Between a wheel's permanent-magnet brake and its outboard bearing, this piece passes on the 8 kN with which one end screw clamps the hub's parts along a fixed axle. Take the shim on the brake's face, a ring of 20 x 28 mm, as zero: the axle is 20 mm thick up to a shoulder at 1 mm and 15 mm beyond it, and the 6002 bearing's inner ring, 20.4 mm outside, begins at 8 mm. Turning parts surround it, leaving 36 mm clear at the brake, 32 mm from 4 mm on and 23 mm at a circlip from 6.5 mm on; it must not draw the magnet's flux, and 400 are needed a year.

Flux rules out plain steel, so the spacer is stainless 303, which is practically non-magnetic and easy to machine. It is parted off the bar, then faced to its 8 mm length.

The two ends meet rings of different size, hence the step. A 27 mm flange, 3.5 mm thick, stands on the shim. A 19 mm nose meets the bearing; it stays inside the 20.4 mm inner ring, so it touches neither seal nor outer ring, and it clears the turning circlip by 2 mm.

The 15.1 mm bore centres the piece on the axle. A recess of 21 mm, 1.5 mm deep, swallows the axle's shoulder with 0.5 mm to spare, so the whole force goes through the spacer. On the nose, 8 kN over about 88 mm2 is 91 MPa.

CAD program (FreeCAD, mm):

```python
"""Brake spacer. It stands on the brake's own face, with a shim that sets the air gap."""

import FreeCAD as App
import Part
from FreeCAD import Vector

SHIM = (28, 20, 0.5)  # DIN 988; its thickness is chosen at assembly
AXLE_D = 20
JOURNAL_D = 15
BRAKE_Z = (9, 29)
OUTER_Z = (37.5, 46.5)
SPACER_D, SPACER_NOSE_D, SPACER_FLANGE, SPACER_RECESS, SPACER_PLAY = 27, 19, 3.5, 1.5, 0.1


def turned(profile):
    """A half section from (diameter, z) points."""
    points = [Vector(d / 2, 0, z) for d, z in profile]
    return Part.Face(Part.makePolygon(points + points[:1]))


SPACER_Z = BRAKE_Z[1] + SHIM[2]
SPACER_L = OUTER_Z[0] - SPACER_Z
SPACER_OUTSIDE = [(SPACER_NOSE_D, SPACER_L), (SPACER_NOSE_D, SPACER_FLANGE), (SPACER_D, SPACER_FLANGE), (SPACER_D, 0)]
SPACER_INSIDE = [(AXLE_D + 1, 0), (AXLE_D + 1, SPACER_RECESS), (JOURNAL_D + 1, SPACER_RECESS), (JOURNAL_D + SPACER_PLAY, SPACER_RECESS + 0.45), (JOURNAL_D + SPACER_PLAY, SPACER_L)]

spacer = turned(SPACER_OUTSIDE + SPACER_INSIDE).revolve(Vector(0, 0, 0), Vector(0, 0, 1), 360)

result = spacer
Part.show(result)
```
